- Rotating top of an outrunner motor: joins magnet ring, shaft and propeller hub. 600 a year.
- Datum: the upper bearing's top face, on the shaft's axis; z up, mm.
- It rests on the bearing's inner ring, 15.8 across. The outer ring beside it stands still.
- Shaft: 12.03, pressed in; its 18 mm head sits on the top face, at z = 9.
- Magnet ring: bore 85.4, outside 88, top edge at z = 3; bonded on.
- Hub on the top face: four M3 screws at (±8.5, ±14.5).
- Windings rise to z = 3 between radii 30 and 38.
- Up to 150 N upward, 6.5 N·m, 3,900 rpm.
- The motor sheds 130 W in 40 °C air. Air can enter through a 2 mm gap under the magnet ring.

Heat shapes this part as much as torque does. Air can come in under the magnet ring but needs a way out and something to move it, so the bell is a fan. An annular chamber, 41 to 82 mm across, clears the windings by 1 mm. Above it stand eight vanes, 2 mm thick and 3 high, under a 2 mm roof. Each channel leaves through a slot in the rim, about 24 by 3 mm, shaped for a 40 mm disc cutter. The cooling is still to be measured.

It is turned from 6061, so that bore and magnet seat run true together, then milled. A 15.5 mm foot touches only the bearing's inner ring. The magnet ring slides over an 85.35 mm spigot. Torque goes through the solid middle to the hub's four screws and doesn't rely on the shaft's press fit; lift pushes the bell against the shaft's head.

CAD program (CadQuery, mm):

```python
"""Bell. The upper bearing's top face, the brief's datum, is at z = 35 here (BASE_TOP)."""

import math
import cadquery as cq

MOTOR_D = 88
SHAFT_D = 12
RACE_D = 15.8
STATOR_Z = 15
STATOR_H = 20
BASE_TOP = STATOR_Z + STATOR_H
RING_BORE = 85.4
RING_TOP = 38
BELL_TOP = 44
VENT_BAND, VENT_BAND_D, VENTS, VENT_R, VENT_DEPTH, VANE_T, VANE_ROOT_R = (39, 42), 86, 8, 20, 9, 2, 3.5
BELL_UNDER, BELL_BOSS_D, BELL_RIM_BORE = 35.6, 41, 82
BELL = [(RACE_D - 0.3, BASE_TOP), (RACE_D - 0.3, BELL_UNDER), (RING_BORE - 0.7, BELL_UNDER), (RING_BORE - 0.05, BELL_UNDER + 0.3), (RING_BORE - 0.05, RING_TOP), (MOTOR_D, RING_TOP), (MOTOR_D, BELL_TOP - 1), (MOTOR_D - 2, BELL_TOP)]
HUB_SCREWS = [(x, y) for x in (-8.5, 8.5) for y in (-14.5, 14.5)]


def turned(outside):
    """A round body from its outside, as (diameter, station)."""
    corners = [(d / 2, s) for d, s in outside]
    return (
        cq.Workplane("XZ")
        .polyline([*corners, (0, outside[-1][1]), (0, outside[0][1])])
        .close()
        .revolve(360, (0, 0, 0), (0, 1, 0))
    )


def groove(d, start, end):
    """What a groove takes off a round body."""
    return cq.Workplane("XY").workplane(offset=start).circle(d).circle(d / 2).extrude(end - start)


def fan_channel(start, end):
    """Between two vanes, about the x axis."""
    half = math.radians(180 / VENTS)
    inner = BELL_BOSS_D / 2 + 0.5
    outer = BELL_RIM_BORE / 2 - 0.5

    def corner(r, side):
        angle = side * (half - math.asin(VANE_T / 2 / r))
        return r * math.cos(angle), r * math.sin(angle)

    return (
        cq.Workplane("XY")
        .workplane(offset=start)
        .moveTo(*corner(inner, -1))
        .lineTo(*corner(outer, -1))
        .threePointArc((outer, 0), corner(outer, 1))
        .lineTo(*corner(inner, 1))
        .threePointArc((inner, 0), corner(inner, -1))
        .close()
        .extrude(end - start)
        .edges("|Z")
        .fillet(VANE_ROOT_R)
    )


VENT_CENTRE_R = MOTOR_D / 2 - VENT_DEPTH + VENT_R

floor, ceiling = VENT_BAND
channel = fan_channel(floor, ceiling)
vents = (
    cq.Workplane("XY")
    .workplane(offset=floor)
    .polarArray(VENT_CENTRE_R, 0, 360, VENTS)
    .circle(VENT_R)
    .extrude(ceiling - floor)
)
air_chamber = (
    cq.Workplane("XY")
    .workplane(offset=BASE_TOP)
    .circle(BELL_RIM_BORE / 2)
    .circle(BELL_BOSS_D / 2)
    .extrude(floor - BASE_TOP)
)

bell = turned(BELL).cut(groove(VENT_BAND_D, floor, ceiling)).cut(vents).cut(air_chamber)
for i in range(VENTS):
    bell = bell.cut(channel.rotate((0, 0, 0), (0, 0, 1), i * 360 / VENTS))

shaft_hole = cq.Workplane("XY").circle(SHAFT_D / 2).extrude(BELL_TOP + 1)
screw_holes = cq.Workplane("XY").pushPoints(HUB_SCREWS).circle(3 / 2).extrude(BELL_TOP + 1)

result = bell.cut(shaft_hole).cut(screw_holes)
```
